The fastest reduction gear in a small servo spins at about 6,100 rpm on a greased, fixed 1.5 mm pin, between thrust faces at z = -0.05 and 3.15. A 10-tooth motor pinion (module 0.2, shift +0.3, z = -0.65 to 0.8) drives it from 5.7 mm away, and on that same axis it drives a 45-tooth wheel (module 0.2, shift -0.3) at z = 2.1 to 2.8. It carries 0.026 N m at stall. A support beside the motor pinion limits its radius to 4.9 mm, and it has to drop into place from above; 10,000 a year.

Here the load is light and the space is tight. At 5.7 mm centres the wheel has 47 teeth and the pinion 12, both module 0.2. The wheel's tips reach 4.84 mm, 0.06 mm inside the limit. Its tooth force is 0.026 N m / 4.7 mm, under 6 N, so a face of 0.6 mm is enough and keeps the fast mass low.

The pinion is the delicate end: between its roots and the bore there is only 0.25 mm of metal. That calls for steel, and for wheel and pinion in one piece, since there is no wall to press anything onto. I choose 420 stainless, metal injection moulded and hardened in air.

The 1.51 mm bore is broached while the steel is soft and gauged after hardening. A 0.3 mm chamfer at its lower mouth guides it onto the pin. The gear is 3.1 mm long, which leaves 0.05 mm for grease at each end.

The part in build123d (millimetres):

```python
"""First gear. A thin wheel under its pinion; it runs on the middle pin."""

import math
from build123d import *

PIN_PLAY = 0.01
EDGE, LEAD_IN = 0.1, 0.3
FINE = 0.2
SHIFT, ROOT_FILLET = 0.3, 0.38  # in modules; the pinions gain the shift that the wheels lose, so the centres are standard
FAST_BACKLASH = 0.04
FIRST_WHEEL_N = 47
FIRST_PINION_N = 12
FIRST_FACE = 0.6
FIRST_L = 3.1
PIN_D = 1.5
STANDING = (Align.CENTER, Align.CENTER, Align.MIN)


def polar(r, degrees):
    return r * math.cos(math.radians(degrees)), r * math.sin(math.radians(degrees))


def lead_in(bore, size=EDGE, down=False):
    """Chamfers the mouth of a bore that runs up from the current locations, or down from them."""
    Cone(bore / 2 + size, bore / 2, size, rotation=(180 * down, 0, 0), align=STANDING, mode=Mode.SUBTRACT)


def tip_d(module, teeth, shift):
    return module * (teeth + 2 + 2 * shift)


def gear_outline(module, teeth, shift, backlash, root_fillet=ROOT_FILLET, pressure=20, outside=None):
    """Involute teeth 2.25 modules deep with filleted roots, the first one on +x. Each gear gives up half of its mesh's backlash."""
    angle, pitch_r, fillet_r = math.radians(pressure), module * teeth / 2, module * root_fillet
    base_r, root_r = pitch_r * math.cos(angle), pitch_r - module * (1.25 - shift)
    tip_r, foot_r = (outside or tip_d(module, teeth, shift)) / 2, math.sqrt(root_r * (root_r + 2 * fillet_r))
    involute = lambda a: math.tan(a) - a
    at_base = (math.pi / 2 + 2 * shift * math.tan(angle) - backlash / 2 / module) / teeth + involute(angle)
    half = lambda r: math.degrees(at_base - involute(math.acos(min(base_r / r, 1))))
    start_r, step = max(base_r, foot_r), 360 / teeth
    at_root = half(foot_r) + math.degrees(math.asin(fillet_r / (root_r + fillet_r)))
    edges = []
    for mid in (k * step for k in range(teeth)):
        for side in (-1, 1):
            on_flank = lambda r: Vector(polar(r, mid + side * half(r)))
            edges.append(Edge.make_three_point_arc(*map(on_flank, (start_r, (start_r + tip_r) / 2, tip_r))))
            if start_r > foot_r:
                edges.append(Edge.make_line(on_flank(foot_r), on_flank(start_r)))
            if fillet_r:
                edges.append(Edge.make_tangent_arc(on_flank(foot_r), -on_flank(foot_r), polar(root_r, mid + side * at_root)))
        edges.append(Edge.make_three_point_arc(*[polar(tip_r, mid + side * half(tip_r)) for side in (-1, 0, 1)]))
        edges.append(Edge.make_three_point_arc(*[polar(root_r, mid + a) for a in (at_root, step / 2, step - at_root)]))
    return Face(Wire(edges))


with BuildPart() as gear:
    with BuildSketch():
        add(gear_outline(FINE, FIRST_WHEEL_N, -SHIFT, FAST_BACKLASH))
    extrude(amount=FIRST_FACE)
    with BuildSketch():
        add(gear_outline(FINE, FIRST_PINION_N, SHIFT, FAST_BACKLASH))
    extrude(amount=FIRST_L)
    Hole((PIN_D + PIN_PLAY) / 2)
    lead_in(PIN_D + PIN_PLAY, LEAD_IN)

result = gear.part
```
